Needed: 1,500 cams a year, each to bend a flexible ball bearing into an oval inside a strain wave gear. Heights are in mm from the coupling face under the cam.
- Bearing: bore 30.30, 6.68 wide, balls at height 6.3. Push it 0.4 out on x and 0.4 in on y, and keep it from sliding either way.
- Drive: a coupling tongue 11.98 wide and 2 high, along y. Play here shows as backlash.
- A 10 mm shaft stub passes through. On it, a 16 x 1 washer with its underside at 9.69, and a circlip 16.2 across, keep the cam down. The cam must float 0.2 sideways.
- A cover stands at 13.8.
- Duty: 0.9 N m, 3,500 rpm, 60 N of thrust both ways, in grease.
- The shop grinds only rounds and flats. Tooth thickness varies from gear to gear, and no play may remain in the mesh.

The oval is an ellipse of 31.1 x 29.5: the bearing's bore with 0.4 added to one half axis and taken off the other. As ovals cannot be ground here, it is finish-milled on a turned blank of 42CrMo4 at 30 to 36 HRC. Cams are made over 0.04 each way on the long axis and sorted in classes of 0.004, so each gear set gets one that just closes its teeth.

A 33 collar stops the bearing below. Above, a circlip in a 26.6 groove holds it, so thrust either way meets steel.

The bore is 10.4, which gives the 0.2 of float on the stub. A slot 12 wide and 2.1 deep crosses the foot along y, so the tongue's 2 mm never bottoms. The upper neck is bored to 20: washer and circlip sink into it, and the washer runs on a face at 9.64 with 0.05 of end play. The top, at 12.7, clears the cover by 1.1.

The model, in CadQuery:

```python
"""Wave generator cam. The coupling face under it, from which the brief measures, lies at z = 36.2; z = 0 is the face of the gear's motor. The cam's long axis lies along x, and its slot along y."""

import cadquery as cq

LEAD = 0.3
BOSS_H = 15
FLANGE_H = 10.5
RECESS_DEPTH = 4  # takes the flexspline's brim and centres the output bearing
MODULE = 0.4
WAVE = MODULE  # how far the cam moves the flexspline out on its long axis, and in on its short one, in the plane of the balls
FLEX_H = 25
CAM_D = 30.3
WAVE_INNER_W = 6.68
WAVE_SUNK = 4  # its balls run this far inside the flexspline's open end
HUB_Z = 3.5
BORE_DEPTH = 27.5
STUB_D = 10
TONGUE_W = 12
TONGUE_H = 2
SLOT_DEPTH = TONGUE_H + 0.1
INSERT_H = 3.2
HUB_WEB = 2
FLOAT_BORE = STUB_D + 0.4  # insert and cam may stand 0.2 off the hub's axis
COLLAR_D = 33  # the flexible bearing's shoulder
NECK_D, NECK_EDGE, NECK_BORE = 28, 1.5, 20
CLIP_GROOVE, CLIP_SLOT = 26.6, 1.6
ADAPTER_H = BOSS_H + FLANGE_H
BRIM_Z = ADAPTER_H - RECESS_DEPTH
BORE_END = HUB_Z + BORE_DEPTH
INSERT_Z = BORE_END + HUB_WEB
CAM_FOOT = INSERT_Z + INSERT_H
WAVE_Z = BRIM_Z + FLEX_H - WAVE_SUNK
CAM_Z = WAVE_Z - WAVE_INNER_W / 2
CLIP_Z = CAM_Z + WAVE_INNER_W
CAM_TOP = CLIP_Z + CLIP_SLOT + NECK_EDGE


def oval(d):
    """Half axes of a ring of diameter d on the cam."""
    return d / 2 + WAVE, d / 2 - WAVE


groove_top = CLIP_Z + CLIP_SLOT
body = (
    cq.Workplane("XZ")
    .polyline([
        (FLOAT_BORE / 2, CAM_FOOT),
        (COLLAR_D / 2 - LEAD, CAM_FOOT),
        (COLLAR_D / 2, CAM_FOOT + LEAD),
        (COLLAR_D / 2, CAM_Z),
        (CLIP_GROOVE / 2, CAM_Z),
        (CLIP_GROOVE / 2, groove_top),
        (NECK_D / 2, groove_top),
        (NECK_D / 2, CAM_TOP - LEAD),
        (NECK_D / 2 - LEAD, CAM_TOP),
        (NECK_BORE / 2 + LEAD, CAM_TOP),
        (NECK_BORE / 2, CAM_TOP - LEAD),
        (NECK_BORE / 2, CLIP_Z),
        (FLOAT_BORE / 2 + LEAD, CLIP_Z),
        (FLOAT_BORE / 2, CLIP_Z - LEAD),
    ])
    .close()
    .revolve(360, (0, 0, 0), (0, 1, 0))
)
ring = (
    cq.Workplane("XY", origin=(0, 0, CAM_Z))
    .ellipse(*oval(CAM_D))
    .circle(CLIP_GROOVE / 2 - 1)  # reaches 1 into the body
    .extrude(WAVE_INNER_W)
)
slot = cq.Workplane("XY", origin=(0, 0, CAM_FOOT)).box(
    TONGUE_W, 2 * COLLAR_D, SLOT_DEPTH, centered=(True, True, False)
)
cam = body.union(ring).edges("%ELLIPSE").edges(">Z").chamfer(LEAD).cut(slot)

result = cam
```
